- One of two parallel bars that carry a pair of manipulator arms ahead of an upright post.
- The bars lie one above the other, 31 mm between centres, and slope 16° down toward the front.
- Rear end: enters the post's steel head, 85 mm outside with an 8 mm wall, and ends 25 mm from its axis, measured along the slope.
- Front end: enters a steel clamp whose upright axis is 310 mm ahead of the post's, and ends 34 mm from that axis along the slope.
- Holes in head and clamp are bored to suit the bar.
- A cable clip with an M4 screw sits on top of the upper bar, halfway along.
- Load: both bars together take 125 N m where they leave the post.
- Visible, wiped down. Ten a year.

Length follows from the slope: 310 / cos 16° − 25 − 34 = 263.5 mm.

One above the other and welded at both ends, the bars carry much of the 125 N m as pull and push. Taken as bending alone, half of it falls on each bar. A 25 mm tube with a 3 mm wall has a section modulus of 1,022 mm³, so it sees at most 61 MPa, about a quarter of the yield of S235. A solid bar of that size would weigh 1.0 kg in place of 0.43 kg, nearly all of it ahead of the post. At 31 mm centres the tubes stay 6 mm apart, which leaves metal between their holes.

Both neighbours are steel, so mild steel lets the bars be welded in. The ends are sawn square, since the bored holes hide them. The 3 mm wall also holds the M4 thread for the clip. Both bars get that thread, so there is no upper or lower; the lower bar's stays empty. Bright plating follows welding.

The part in CadQuery (millimetres):

```python
"""Boom bar. z runs along it from its rear end, and +y is its top."""

import math
import cadquery as cq

BOOM_REACH = 310
BOOM_SLOPE = 16
BAR_D = 25
BAR_WALL = 3
BAR_START, BAR_SHORT = 25, 34  # from the post's axis and from the clamp's, along the boom
BAR_L = BOOM_REACH / math.cos(math.radians(BOOM_SLOPE)) - BAR_START - BAR_SHORT
BAR_CLIP = (0, 0, BAR_L / 2)

bar = cq.Workplane("XY").circle(BAR_D / 2).circle(BAR_D / 2 - BAR_WALL).extrude(BAR_L)

# A thread at its major diameter, through the top wall only
clip_hole = cq.Workplane("XZ", origin=BAR_CLIP).circle(4 / 2).extrude(-BAR_D)

result = bar.cut(clip_hole)
```
